- Function: keep spray and dust out of a drone's electronics tub where cables enter through a half-round notch in its rear wall.
- Datum: centre of the notch, on the underside of the deck above.
- The notch has a radius of 60 mm and opens upward.
- Behind the wall stands a flat aluminium beam face. The gap is 7 mm at the top and widens to about 10.6 mm at 70 mm below the datum, because the wall leans 3°.
- Along the top, another seal fills the first 1.9 mm below the deck.
- The cables stay within 51 mm of the datum.
- The tub is taken off for service and must seal again. It goes on from below, and on its way up it can be held about 10 mm further from the beam.
- 120 a year, outdoors, 5 to 45 °C.

An uneven gap against a thin plastic wall calls for something soft, so I use foam, stuck to the beam. It then stays in place when the tub comes off. A laser cuts it from flat sheet as a full ring, a slanted knife bevels the ring on a turntable, and the ring is then parted into two gaskets. 120 a year take 60 rings.

The foam is 14 mm thick. At the notch's edge it is squeezed to half at the top and by over a quarter at the bottom, so it presses all round despite the leaning wall.

The free foam stands 7 mm into the path of the wall's top edge. If the tub is lifted straight up, that edge catches a square-edged foam and can roll or tear it. So the foam's outer edge has a 9 mm bevel at 45°. The slope starts 5 mm from the beam, 2 mm behind the wall's edge, which then presses the foam back toward the beam as it rises.

The edge still rubs on the slope and wears it. So the fitting instructions must say: hold the tub 10 mm further from the beam while lifting it, which clears the foam by 3 mm, then push it back against the foam and fasten it. To take it off, draw it away from the beam first, then lower it.

The shape is a half ring from 56 to 70 mm in radius. That covers the notch's edge with 4 mm inside it and 10 mm on the wall, and leaves 5 mm to the cables. Because of the bevel, the foam touches only 8 mm of the wall at the top and nearly 5 mm at the bottom, which is enough against spray and dust. Its two ends stop 1.9 mm below the deck, where they meet the upper seal.

CAD program (CadQuery, mm):

```python
"""Notch gasket. The origin is level with the datum, on the beam's face; y is up and z points from the beam to the wall."""

import cadquery as cq

GASKET_T = 3
GASKET_SQUEEZE = 1.1
NOTCH_SEAL = (112, 140)
NOTCH_SEAL_T = 14
NOTCH_BEVEL = 9  # the wall's edge, 7 from the beam, meets a slope and not a square edge


def bevelled_profile(d, bore, high, bevel):
    """A ring's section whose outer edge slopes at 45 degrees, away from the beam."""
    r = d / 2
    return [(bore / 2, 0), (r, 0), (r, high - bevel), (r - bevel, high), (bore / 2, high)]


bore, d = NOTCH_SEAL

ring = (
    cq.Workplane("XZ")
    .polyline(bevelled_profile(d, bore, NOTCH_SEAL_T, NOTCH_BEVEL))
    .close()
    .revolve(360, (0, 0, 0), (0, 1, 0))
)

# keeps the half below the upper seal
above = (
    cq.Workplane("XZ")
    .workplane(offset=GASKET_T - GASKET_SQUEEZE)
    .rect(2 * d, 2 * d)
    .extrude(-d)
)

result = ring.cut(above)
```
